- An intermediate reduction gear that idles on a servo's Ø1.2 sensor shaft, free of the shaft's own motion.
- Datum: the fixed collar it rests on, heights upward in mm. The output wheel turns above it, underside at 2.8. It is fixed to the sensor shaft, which floats 0.2 endwise, so a push on the horn lands on this gear and the collar takes it.
- Driver: 11 teeth, module 0.2, shift +0.55, centre distance 4.3, from -0.1 to 1.3. Ratio 32:11.
- Driven: 19 teeth, module 0.3, shift -0.14, on the same axis as the driver, from 1.4 to 2.65. Ratio 19:9.
- All teeth 20°.
- Housing posts leave a radius of 3.4.
- Torque at stall about 14 mN m; about 570 rpm, reversing; damp air.
- We need 300,000 a year.

The ratios fix 32 teeth on the wheel and nine on the pinion; the strength of both is the question. On the wheel, with the load on one tip, the root sees 6 x 4.2 N x 0.32 / (1.2 x 0.28²) = 86 MPa. Damp plain nylon bears about 45, glass-filled about 110, so I mould it in PA6-GF30.

The wheel is 1.2 mm thick and 3.27 mm in radius, inside the 3.4 mm allowed. The pinion above it is shifted by +0.5 module. This avoids undercut and leaves 0.56 mm of material between the tooth roots and the 1.22 mm bore, which a glass-filled melt needs to flow round.

The gear is 2.65 mm long in a 2.8 mm space, so it has 0.15 mm of end play as long as nothing pushes on the horn. The shaft's float of 0.2 mm is more than that, so a push does pinch the gear between the output wheel and the collar, and it drags until the push ends. Gate wells are sunk into the lower face, which runs on the collar.

CAD program (CadQuery, mm):

```python
"""Third gear. Loose on the potentiometer's shaft, under the output gear."""

import math
import cadquery as cq

BREAK = 0.1
FINE_LEAD_IN = 0.15
BORE_PLAY = 0.02
END_PLAY = 0.05
WHEEL_GAP = 0.15
SEAT_Z = 15
PRESSURE_ANGLE, ADDENDUM, ROOT_ROUND = 20, 0.9, 0.35  # degrees, modules
MIDDLE = (1.2, 0.04)
SLOW = (1.1, 0.04)
WHEEL_3 = (0.2, 32, -0.55, MIDDLE)
PINION_3 = (0.3, 9, 0.5, SLOW)
WHEEL_2_FACE = 0.85
WHEEL_3_FACE = 1.2
WHEEL_4_FACE = 1.25
GEAR_2_Z = SEAT_Z + END_PLAY
GEAR_3_Z = GEAR_2_Z + WHEEL_2_FACE + WHEEL_GAP
GEAR_4_Z = GEAR_3_Z + WHEEL_3_FACE + WHEEL_GAP
OUTPUT_Z = GEAR_4_Z + WHEEL_4_FACE + WHEEL_GAP
WELL_R, WELL_D, WELL_DEPTH, WELL_COUNT = 1.7, 0.8, 0.15, 3
POT_SHAFT_D = 1.2


def polar(radius, angle):
    return radius * math.cos(math.radians(angle)), radius * math.sin(math.radians(angle))


def root_radius(gear):
    module, teeth, shift, (dedendum, _) = gear
    return module * (teeth / 2 + shift - dedendum)


def toothed(gear, turn):
    """An involute gear's outline, with the middle of one tooth at the angle turn."""
    module, teeth, shift, (_, backlash) = gear
    alpha = math.radians(PRESSURE_ANGLE)
    pitch_r = module * teeth / 2
    base_r, tip_r, root_r = pitch_r * math.cos(alpha), pitch_r + module * (shift + ADDENDUM), root_radius(gear)
    thickness = module * (math.pi / 2 + 2 * shift * math.tan(alpha)) - backlash / 2

    def half(radius):
        roll = math.acos(min(base_r / radius, 1))
        return math.degrees(thickness / (2 * pitch_r) + math.tan(alpha) - alpha - math.tan(roll) + roll)

    foot_r = min(root_r + module * ROOT_ROUND, base_r)
    middle_r = base_r + 0.4 * (tip_r - base_r)
    step = 360 / teeth
    outline = cq.Workplane("XY").moveTo(*polar(foot_r, turn - half(foot_r)))
    for k in range(teeth):
        at = turn + k * step
        if foot_r < base_r:
            outline = outline.lineTo(*polar(base_r, at - half(base_r)))
        outline = (
            outline.threePointArc(polar(middle_r, at - half(middle_r)), polar(tip_r, at - half(tip_r)))
            .threePointArc(polar(tip_r, at), polar(tip_r, at + half(tip_r)))
            .threePointArc(polar(middle_r, at + half(middle_r)), polar(base_r, at + half(base_r)))
        )
        if foot_r < base_r:
            outline = outline.lineTo(*polar(foot_r, at + half(foot_r)))
        outline = outline.threePointArc(polar(root_r, at + step / 2), polar(foot_r, at + step - half(foot_r)))
    return outline.close()


def pinion(gear, facing):
    return toothed(gear, facing)


def wheel(gear, facing):
    return toothed(gear, facing + 180 / gear[1])


def gear_teeth(outline, height):
    """Teeth standing on z = 0, their upper ends chamfered so that they slide into mesh."""
    tip_r = max(math.hypot(v.X, v.Y) for v in outline.vertices().vals())
    blank = cq.Workplane("XY").circle(tip_r + BREAK).extrude(height).faces(">Z").chamfer(FINE_LEAD_IN + BREAK)
    return blank.intersect(outline.extrude(height))


def gate_wells():
    well = cq.Solid.makeCone(WELL_D / 2, WELL_D / 2 - BREAK, WELL_DEPTH)
    return cq.Workplane("XY").polarArray(WELL_R, 0, 360, WELL_COUNT).eachpoint(lambda loc: well.moved(loc))


large = WHEEL_3
face = WHEEL_3_FACE
small = PINION_3
facing = (180, 180)
shaft_d = POT_SHAFT_D
length = OUTPUT_Z - 2 * END_PLAY - GEAR_3_Z

gear = (
    gear_teeth(wheel(large, facing[0]), face)
    .union(gear_teeth(pinion(small, facing[1]), length))
    .faces("<Z")
    .workplane(origin=(0, 0, 0))
    .hole(shaft_d + BORE_PLAY)
)
# the bore's rims are the only edges that close on themselves
gear = gear.edges().filter(lambda e: e.IsClosed()).chamfer(FINE_LEAD_IN)

result = gear.cut(gate_wells())
```
